- Fastens the drive of a side-shift screw to a carriage plate.
- Datum: screw axis for heights, carriage centreline for widths.
- The carriage plate is 19 mm thick and flat at the back. Its back is free from 60 to 140 mm below the axis and 140 mm to each side. In its front face, the seat of a rail begins 123 mm below the axis.
- An upright drive plate, 19 mm thick, is welded to the part's rear face from 85 to 104 mm off centre. It holds the screw's bearing.
- Peak thrust: 6 kN along the screw, either way.
- The screw must be set parallel to the carriage's rails at assembly and must stay so. The drive has to come off for repair and go back without being set again.
- Yearly need: 120.

Two demands shape this part: it must be adjustable once, then repeatable. Clearance holes allow the first and dowels secure the second.

It is a 165 × 64 mm block of 19.05 mm S355, laser-cut. After the drive plate has been welded on, its front face is milled 1.5 mm deep, because the weld bows it. Four M10 screws pass through 11 mm holes, 100 × 32 mm apart. Once the screw runs true, two 8 mm dowel holes, 50 mm apart, are reamed 0.03 mm under size, so that the dowels sit tight.

The thrust acts 92 mm above the middle of the screws, so it also twists the joint by 6 kN × 92 mm = 552 N·m. Direct share and twist add up to 3.4 kN on the worst screw, taken as 4 kN, which clamping friction and the dowels hold together.

The part in CadQuery (millimetres):

```python
"""Shift drive foot."""

import cadquery as cq

T19 = 19.05
FACED, DOWEL = 1.5, 8  # depth of a milled seat, and size of the dowels
DOWEL_HOLE = DOWEL - 0.03  # reamed under size, so that the dowels sit tight
CLEAR = {3: 3.4, 4: 4.5, 5: 5.5, 6: 6.6, 8: 9, 10: 11, 12: 13.5, 16: 17.5}
CARRIAGE_Z = (340, 700)
DRIVE_FOOT_Y = (-50, 115)
DRIVE_FOOT_Z = (636, CARRIAGE_Z[1])
DRIVE_FOOT_SCREWS, DRIVE_FOOT_DOWELS = [(y, z) for y in (-35, 65) for z in (652, 684)], [(-10, 668), (40, 668)]


def make_shift_drive_foot():
    """Set so that the screw runs true to the rails, then dowelled. At the shift's peak thrust the worst screw is taken to hold 4 kN sideways.

    Drawn flat, front face down: x runs from the carriage's centreline and y upward, with the screw's axis at y = 760.
    """
    (x0, x1), (y0, y1) = DRIVE_FOOT_Y, DRIVE_FOOT_Z
    return (
        cq.Workplane("XY", origin=(x0, y0, FACED))
        .box(x1 - x0, y1 - y0, T19 - FACED, centered=False)
        .edges("|Z")
        .fillet(5)
        .faces(">Z")
        .workplane(origin=(0, 0, T19))
        .pushPoints(DRIVE_FOOT_SCREWS)
        .hole(CLEAR[10])
        .faces(">Z")
        .workplane(origin=(0, 0, T19))
        .pushPoints(DRIVE_FOOT_DOWELS)
        .hole(DOWEL_HOLE)
    )


result = make_shift_drive_foot()
```
